We need to turn a corner inside a finger: a gearhead shaft drives a worm shaft that crosses it at a right angle, at equal speed. Take the crossing point as datum. Both shafts are 1.97 mm with a flat 0.685 mm from the axis, and end 2.6 mm short of the crossing. The worm shaft has a shoulder 6.5 mm from it. There the carrier's face lies at 5.0 mm, with a round well 5.2 mm wide that goes down to 6.6 mm. Along the gearhead shaft a wall stands at 6.75 mm. The case is 10.1 mm wide inside. Torque peaks at 0.14 N m each time the finger stalls, in both directions, at about 310 rpm and in grease. Two gears a finger make 2,400 a year.

Equal speed and equal shafts mean that one gear can serve both ends, and 2,400 of a single toothed shape suit metal injection moulding.

I take 16 teeth of module 0.5. The pitch diameter is 8 mm and the outside 8.7 mm, which clears the case. At the peak the teeth push with 0.14 / 0.0035 = 40 N at the middle of their length. That is a lot for teeth this small at every stall, so the gear is 42CrMo4, hardened to 50 HRC.

The teeth lie between 2.6 and 4.6 mm from the crossing, 0.4 mm above the carrier's face. Behind them a 4.6 mm hub dips into the well and ends at 6.5 mm, on the worm shaft's shoulder; on the other shaft that leaves 0.25 mm to the wall. That shaft has no shoulder, and at the peak the teeth push the gear toward the wall with 40 x tan 20° x sin 45° = 10 N, so both gears are bonded to their shafts. The hub gives the D-shaped bore its length, with 1.3 mm of steel round it. Hub and rim are slightly tapered, and the mould parts behind the teeth.

The part in build123d (millimetres):

```python
"""Bevel gear. Origin at the cone's apex."""

import math
from build123d import *

MODULE, PRESSURE_ANGLE, BACKLASH = 0.5, 20, 0.05
LEAD = math.pi * MODULE
BEVEL_TEETH, BEVEL_D, BEVEL_HUB_D = 16, 8.7, 4.6
BEVEL_FRONT, BEVEL_BACK, BEVEL_SEAT = 2.6, 4.6, 6.5  # from the cone's apex
SHAFT_D = 2
SHAFT_FLAT = 0.7
FROM_BASE = (Align.CENTER, Align.CENTER, Align.MIN)


def polar(r, degrees):
    return r * math.cos(math.radians(degrees)), r * math.sin(math.radians(degrees))


def half_tooth(teeth, r, shift=0):
    """Half the angle that an involute tooth spans at the radius r, cut with the hob standing off by shift."""
    pitch_r, pressure = MODULE * teeth / 2, math.radians(PRESSURE_ANGLE)
    roll = math.acos(min(1, pitch_r * math.cos(pressure) / r))
    thickness = LEAD / 2 - BACKLASH + 2 * shift * math.tan(pressure)
    return math.degrees(thickness / (2 * pitch_r) + math.tan(pressure) - pressure - math.tan(roll) + roll)


def toothed(teeth, flank, plane):
    """A gear's outline; flank: root, pitch and tip point as (radius, half angle)."""
    with BuildSketch(plane) as sketch:
        with BuildLine():
            for middle in (k * 360 / teeth for k in range(teeth)):
                rising = [polar(r, middle - a) for r, a in flank]
                falling = [polar(r, middle + a) for r, a in reversed(flank)]
                ThreePointArc(*rising)
                Line(rising[-1], falling[0])
                ThreePointArc(*falling)
                Line(falling[-1], polar(flank[0][0], middle + 360 / teeth - flank[0][1]))
        make_face()
    return sketch.sketch


def bevel_teeth(depth):
    """The section of a mitre gear at that depth below its apex, from the tooth form on its back cone."""
    virtual, slant = BEVEL_TEETH * math.sqrt(2), math.sqrt(0.5)
    pitch_r, flank = MODULE * BEVEL_TEETH / 2, []
    for height in (-1.25 * MODULE, 0, MODULE):
        flank.append(((pitch_r + height * slant) * depth / (pitch_r - height * slant), half_tooth(virtual, MODULE * virtual / 2 + height) / slant))
    return toothed(BEVEL_TEETH, flank, Plane.XY.offset(-depth))


with BuildPart() as gear:
    loft([bevel_teeth(BEVEL_FRONT), bevel_teeth(BEVEL_BACK)], ruled=True)
    with Locations((0, 0, -BEVEL_BACK)):
        Cone(BEVEL_D / 2, BEVEL_D / 2 - 0.05, BEVEL_BACK - BEVEL_FRONT, align=FROM_BASE, rotation=(0, 0, 180 / BEVEL_TEETH), mode=Mode.INTERSECT)
    with Locations((0, 0, -BEVEL_SEAT)):
        Cone(BEVEL_HUB_D / 2 - 0.05, BEVEL_HUB_D / 2, BEVEL_SEAT - BEVEL_BACK, align=FROM_BASE)
    with BuildSketch():
        Circle(SHAFT_D / 2)
        with Locations((SHAFT_FLAT + SHAFT_D / 2, 0)):
            Rectangle(SHAFT_D, SHAFT_D, mode=Mode.SUBTRACT)
    extrude(amount=-BEVEL_SEAT, mode=Mode.SUBTRACT)

result = gear.part
```
